Design the front shell of the robot's shoulders, the bridge between its two uprights below the head. It hides a steel yoke plate. 500 a year, indoors, touched but not loaded.

Datum, in mm: x from the robot's middle, y up along the uprights, z forward from the frame's mid-plane. The yoke's front face is at z 25. Small holes through it, for 2.9 mm screws driven from behind with 8 mm left to bite, lie at (±150, 1026) and (±70, 1003). The neighbouring covers have their front faces at z 37.5; yours should be flush. A back shell meets yours at z 0.

The seam with the outer covers and collar runs from (±211, 950) up to (±211, 1013), to peaks at (±118, 1068) and down to (±95, 1016), level between. These corners are rounded to radii of 20, 7 and 16 mm, in that order from the outside. Inner upright covers, with faces at x ±192, end at y 950. The yoke's lower edge is at y 992 in the middle.

The outline has curves on every side and fixing points behind, so I mould it in ABS with 2.5 mm walls and 1 degree of draft toward the front.

The front face lies at z 37.5, flush with its neighbours. Along the underside the wall turns back to z 0 and meets the back shell, so the yoke cannot be seen from below. That arch runs at y 988 in the middle, 4 mm under the steel, and down into two short legs that continue the inner covers. Along the upper and outer seam I leave the shell open: the outer covers and the collar close it, and the front face ends 0.6 mm short of the seam. ABS shrinks by 0.4 to 0.7% in the mould, which can put each end, 211 mm from the middle, 0.3 mm further out, and 10 degrees of warming add 0.14 mm against the steel. A gap of 0.1 mm would fall more than 0.3 mm short of that, and the outer covers might not close; 0.6 mm leaves about 0.1 mm to spare.

Four bosses stand on the yoke's face, 6 mm across at their tips. Their cored holes are 10 mm deep for 8 mm of screw, which leaves the visible face closed and free of screw heads.

CAD program (CadQuery, mm):

```python
"""Shoulder front."""

import math
import cadquery as cq

PILOT_D = 2.3
BOSS_D = 7
WALL, DRAFT = 2.5, 1  # of the mouldings
FRAME_DEPTH = 75
TUBE = (20, 40, 2)
TUBE_X = 205.5
JOGS = (370, 420, 865, 915)
COVER_IN = -13.5
COVER_SEAM = 5.5
INNER_SPAN = (249, 950)
INNER_EDGE = 4
SEAM_X, INNER_X = TUBE_X + COVER_SEAM, TUBE_X + COVER_IN
SHOULDER = (SEAM_X, 1013)
PEAK = (118, 1068)
CRADLE = (95, 1016)
SEAM_RADII = (20, 7, 16)
ARCH = [(INNER_X, 996), (132, 1003), (90, 988)]
ARCH_RADII = (12, 30, 30)
YOKE_T = 5
SHOULDER_SCREWS = [(150, 1026), (70, 1003)]


def tan(angle):
    return math.tan(math.radians(angle))


TONGUE_Z = TUBE[1] / 2 + YOKE_T


def both_sides(points):
    return [(s * x, y) for s in (-1, 1) for x, y in points]


def mirrored(half):
    """The right half of an outline, followed by its left half."""
    return [*half, *[(-x, y) for x, y in reversed(half)]]


def left(v):
    return cq.Vector(-v.y, v.x)


def outline(points, radii, inset=0.0):
    """The closed wire through points that run anticlockwise, its corners rounded, moved inward by inset."""
    points = [cq.Vector(*p) for p in points]
    stops = []
    for k, p in enumerate(points):
        a = (p - points[k - 1]).normalized()
        b = (points[(k + 1) % len(points)] - p).normalized()
        if not radii[k]:
            stops.append([p + left(a + b) * (inset / (1 + a.dot(b)))])
        else:
            turn = math.atan2(a.cross(b).z, a.dot(b))
            reach, r = radii[k] * abs(math.tan(turn / 2)), math.copysign(radii[k], turn)
            centre = p - a * reach + left(a) * r
            stops.append([centre - left(way.normalized()) * (r - inset) for way in (a, a + b, b)])
    start = stops[0][-1]
    wire = cq.Workplane("XY").moveTo(start.x, start.y)
    for stop in [*stops[1:], stops[0]]:
        wire = wire.lineTo(stop[0].x, stop[0].y)
        if len(stop) == 3:
            wire = wire.threePointArc((stop[1].x, stop[1].y), (stop[2].x, stop[2].y))
    return wire.close()


def peg(d, height, angle=DRAFT):
    """A boss: d across at its tip, which lies at the location, and widening along z."""
    return cq.Solid.makeCone(d / 2, d / 2 + height * tan(angle), height)


def pilot(depth):
    """A cored hole for a thread-forming screw, from the location along z."""
    taper = depth * tan(0.6) / 2
    return cq.Solid.makeCone(PILOT_D / 2 + taper, PILOT_D / 2 - taper, depth)


def inside_seam(lap=0.05):
    """All that lies inside the seam round the shoulders, with draft toward the front, where it ends 0.6 short of the seam."""
    half = [(SEAM_X, INNER_SPAN[1] + 0.2 + lap), SHOULDER, PEAK, CRADLE]
    plan = outline(mirrored(half), [0, *SEAM_RADII, *SEAM_RADII[::-1], 0], -lap)
    return plan.extrude(FRAME_DEPTH / 2 + 1, taper=DRAFT)


def above_arch(inset=0.0):
    """All of the frame's plane that lies outside the opening between the uprights."""
    half = [*ARCH[::-1], (INNER_X, JOGS[3]), (SEAM_X + 30, JOGS[3]), (SEAM_X + 30, PEAK[1] + 30)]
    radii = [*ARCH_RADII[::-1], 8, 8, 8]
    return outline(mirrored(half), [*radii, *radii[::-1]], inset)


def shoulder_skin(inset=0.0):
    body = above_arch(inset).extrude(FRAME_DEPTH / 2 - inset, taper=DRAFT)
    return body.faces(">Z").edges().fillet(INNER_EDGE - inset)


def shoulder_shell():
    return shoulder_skin().cut(shoulder_skin(WALL)).intersect(inside_seam())


SHOULDER_ROOM = FRAME_DEPTH / 2 - TONGUE_Z

screws = cq.Workplane("XY", origin=(0, 0, TONGUE_Z)).pushPoints(both_sides(SHOULDER_SCREWS))
pegs = screws.eachpoint(lambda loc: peg(BOSS_D - 1, SHOULDER_ROOM - 1).moved(loc))
pilots = screws.eachpoint(lambda loc: pilot(SHOULDER_ROOM - WALL).moved(loc))

result = shoulder_shell().union(pegs).cut(pilots)
```
